- Clamps a disposable plastic mixing tube under a dispensing head. The operator changes the tube often, with a spanner and gloved hands.
- Datum: the head's underside, z = 0; z up.
- Spigot: M24 × 1.5 male thread from z = -3 to -11, ending at z = -15 against the tube's O-ring, 22 mm outside.
- Tube: a square-edged rim, 22.2 mm in diameter, from z = -15 to -17; below that it is 20 mm down to z = -21, then narrower.
- Screw heads reach down to z = -2.2 around the spigot.
- Pressure in the tube: 8 bar. Tightening torque: 4 N m.
- Room: 40 mm across, down to z = -25, so that the nozzle can work between tall parts.
- Glue and solvent reach it; 120 a year.

A spanner needs flats, so the nut starts as hexagon bar, 28 mm across flats, in stainless 303 that solvent doesn't attack. It is sawn off, then bored, threaded and coned on the lathe. The flats leave 2 mm of wall outside the M24 thread.

It runs from z = -3, just clear of the screw heads, to z = -20. A 22.5 mm bore surrounds the tube's rim. Below it a lip 3 mm thick narrows to 20.2 mm. The tube passes through from above, and its rim catches by 1 mm all round.

At 4 N m the thread pulls with about 4 / (0.2 × 0.024) = 830 N. At 8 bar the tube pushes back with 380 mm² × 0.8 MPa = 304 N, so the O-ring stays squeezed.

The thread is cut 11 mm deep from the top, more than the spigot's 8 mm. A 45° cone takes the corners off the lower end, which gives more room beside tall parts and less edge for glue to hang on.

Left sharp, the hexagon's upper edges, the thread's mouth and the lower mouth of the 20.2 mm bore could cut a glove. So the thread's mouth has a 90° countersink to 25 mm, which still leaves nearly 7 mm of the spigot's thread in use, and the bore's lower mouth a 0.3 mm chamfer. A second 45° cone, turned at the top, takes 0.3 mm off the hexagon's edges at the middle of each flat and 2.5 mm at the corners, which keep nearly 11 mm of their length for the spanner.

CAD program (build123d, mm):

```python
"""Mixer nut."""

import math
from build123d import *

def polar(radius, angle):
    return (radius * math.cos(math.radians(angle)), radius * math.sin(math.radians(angle)))


G18, G14, G12, G34 = 9.73, 13.16, 20.96, 26.44  # ISO 228 pipe threads G1/8, G1/4, G1/2 and G3/4
PITCH = {3: 0.5, 4: 0.7, 5: 0.8, 6: 1, 8: 1.25, 10: 1.5, 16: 2, G18: 0.907, G14: 1.337, G12: 1.814, G34: 1.814}
LEAD_IN = 0.4
EDGE_BREAK = 0.3  # on edges that a hand meets
NUT_FLATS = 28
NUT_FACE = 25
NUT_CONE = 4
SPIGOT_L = 15
NUT_THREAD = 24
NUT_PITCH = 1.5
WAYS = {"+x": (1, 0, 0), "-x": (-1, 0, 0), "+y": (0, 1, 0), "-y": (0, -1, 0), "+z": (0, 0, 1), "-z": (0, 0, -1)}
CENTRE = [(0, 0)]
CUT = Mode.SUBTRACT


def frame(origin, x="+x", z="+z"):
    return Location(Plane(origin, x_dir=WAYS[x], z_dir=WAYS[z]))


def spots(face, at, points):
    """Places on the face that looks that way, z outward; points give the other two coordinates in x, y, z order."""
    k = "xyz".index(face[1])
    return [frame((*p[:k], at, *p[k:]), "+y" if k == 0 else "+x", face) for p in points]


def prism(corners, zs, mode=Mode.ADD, on=Plane.XY):
    """A polygon, extruded between two heights; a corner's third number is its radius."""
    with BuildSketch(on.offset(zs[0])) as outline:
        Polygon(*[c[:2] for c in corners], align=None)
        for x, y, r in (c for c in corners if len(c) == 3):
            fillet(outline.vertices().sort_by_distance((x, y, 0))[0], r)
    extrude(outline.sketch, amount=zs[1] - zs[0], dir=on.z_dir, mode=mode)


def hexagon(flats, zs, mode=Mode.ADD, on=Plane.XY):
    prism([polar(flats / math.sqrt(3), a) for a in range(0, 360, 60)], zs, mode, on)


def revolved(points, mode=Mode.ADD):
    """A half section of (radius, z), revolved about z."""
    points = [p for p, before in zip(points, [points[-1], *points]) if math.dist(p, before) > 1e-6]
    with BuildSketch(Plane.XZ) as half:
        Polygon(*points, align=None)
    return revolve(half.sketch, Axis.Z, mode=mode)


def hole(face, at, points, d, depth, kind="drill", pitch=None):
    """Holes into a face: drill, tap (with its deeper core hole), seat (H7, with a lead-in), bore (H7, led in by a drill's cone), recess (flat floor) or sink (90 degrees)."""
    r = d / 2
    if kind == "tap":
        pitch = pitch or PITCH[d]
        wall = [(r, 0), (r, -depth), (r - pitch / 2, -depth), (r - pitch / 2, -depth - 2 * pitch)]
    elif kind == "seat":
        wall = [(r + LEAD_IN, 0), (r, -LEAD_IN), (r, -depth)]
    elif kind == "bore":
        wall = [(r + 0.5, 0), (r, -0.2), (r, -depth)]
    elif kind == "sink":
        wall = [(r, 0), (r - depth, -depth)]
    else:
        wall = [(r, 0), (r, -depth)]
    cutter = revolved([(0, 0), *wall, (0, wall[-1][1])], Mode.PRIVATE)
    with Locations(*spots(face, at, points)):
        add(cutter, mode=CUT)


with BuildPart() as p:
    top, lip = -3, -SPIGOT_L - 2
    hexagon(NUT_FLATS, (lip - 3, top))
    revolved([(NUT_FACE / 2, lip - 3), (NUT_FACE / 2 + NUT_CONE, lip - 3), (NUT_FACE / 2 + NUT_CONE, lip - 3 + NUT_CONE)], CUT)
    hole("+z", top, CENTRE, 20.2, top - lip + 3)
    hole("+z", top, CENTRE, NUT_THREAD - NUT_PITCH, top - lip, "recess")
    hole("+z", top, CENTRE, NUT_THREAD, 11, "tap", NUT_PITCH)
    hole("+z", top, CENTRE, NUT_THREAD + 1, 1.3, "sink")  # down to the thread's core
    hole("-z", lip - 3, CENTRE, 20.2 + 2 * EDGE_BREAK, 1, "sink")
    land = NUT_FLATS / 2 - EDGE_BREAK  # a turned cone breaks the hexagon's upper edges
    revolved([(land, top), (land + NUT_CONE, top - NUT_CONE), (land + NUT_CONE, top)], CUT)

result = p.part
```
